This wall closes one long side of the terminal box on top of an alternator and carries the voltage regulator inside it. The box's top is 600 mm above the shaft's axis, the wall's outer face 220 mm beside it, and the wall fits between two 3 mm end plates 440 mm apart and stands on the alternator's round frame, 706 mm in diameter; a flat lid is held to it by two M6 screws, 18 mm in from the outer face and 180 mm either side of mid-length. The regulator, a 150 x 100 mm board, hangs on five press-in M4 standoffs with 7.1 mm shanks: two 32 mm below the top, at 48 mm toward the engine and 88 mm away from it from mid-length, and three 118 mm below, at the same two places and at 28 mm away from the engine. The set vibrates, and 300 are needed a year.

The wall has to close the box, hold the lid down and carry a light board. One sheet of 3 mm S235 with a single bend does all three, and it welds to the end plates. At 300 a year it is laser-cut and folded without tooling of its own.

The sheet is 440 mm long, to fit between the end plates. At the wall's inner face, 217 mm from the shaft's plane, the frame's surface is √(353² - 217²) = 278 mm above the axis, so the wall is 600 - 278 = 322 mm high. The lower edge is cut straight and square; it touches the frame along its inner corner.

The top turns inward as a 32 mm lip. It stiffens the long edge and takes the lid's screws in tapped M6 holes, with three turns of thread in 3 mm and 11 mm of metal to the lip's edge. No loose nuts are needed inside a box full of wiring.

The five 7.1 mm holes for the standoffs are cut with the blank, so the board's pattern needs no marking out.

The part in OpenSCAD (millimetres):

```openscad
// Terminal box back. x = 0 is its outer face, and the box's inside lies toward -x;
// y is the height above the shaft's axis; z = 0 is mid-length, and +z points toward the engine.
// BOX_Z0, BOX_Z1 and REGULATOR_Z run the other way, from the alternator's engine end.

$fn = 96;
eps = 0.01;

BEND_R = 3;  // inside radius
FRAME_R = 353;
BOX_Z0 = 430;
BOX_Z1 = 870;
BOX_W = 440;
BOX_TOP = 600;
BOX_T = 3;
FLANGE = 32;
REGULATOR_W = 150;
REGULATOR_H = 100;
REGULATOR_Y = 525;
REGULATOR_Z = 670;

STANDOFF_D = 7.1;
LID_SCREWS = [for (z = [BOX_Z0 + 40, BOX_Z1 - 40]) [BOX_W / 2 - 18, z]];
BOX_Z = (BOX_Z0 + BOX_Z1) / 2;
REGULATOR_SCREWS = concat(
    [for (i = [-1, 1], j = [-1, 1]) [i * (REGULATOR_W - 14) / 2, j * (REGULATOR_H - 14) / 2]],
    [[-8, 7 - REGULATOR_H / 2]]
);
BOX_FOOT = sqrt(pow(FRAME_R, 2) - pow(BOX_W / 2 - BOX_T, 2));

function arc(centre, r, from, to, steps = 24) =
    [for (i = [0 : steps])
        let (a = from + (to - from) * i / steps)
        centre + r * [cos(a), sin(a)]];

// Bent sheet: the back, with a flange along its top.
module section() {
    outer_r = BEND_R + BOX_T;
    centre = [-outer_r, BOX_TOP - outer_r];
    polygon(concat(
        [[0, BOX_FOOT]],
        arc(centre, outer_r, 0, 90),
        [[-FLANGE, BOX_TOP], [-FLANGE, BOX_TOP - BOX_T]],
        arc(centre, BEND_R, 90, 0),
        [[-BOX_T, BOX_FOOT]]
    ));
}

module terminal_box_side() {
    difference() {
        linear_extrude(height = BOX_Z1 - BOX_Z0, center = true)
            section();
        for (p = LID_SCREWS)
            translate([p[0] - BOX_W / 2, BOX_TOP + eps, p[1] - BOX_Z])
                rotate([90, 0, 0])
                    cylinder(d = 6, h = BOX_T + 2 * eps);  // tapped M6
    }
}

difference() {
    terminal_box_side();
    for (p = REGULATOR_SCREWS)
        translate([eps, REGULATOR_Y + p[1], BOX_Z - REGULATOR_Z + p[0]])
            rotate([0, -90, 0])
                cylinder(d = STANDOFF_D, h = BOX_T + 2 * eps);
}
```
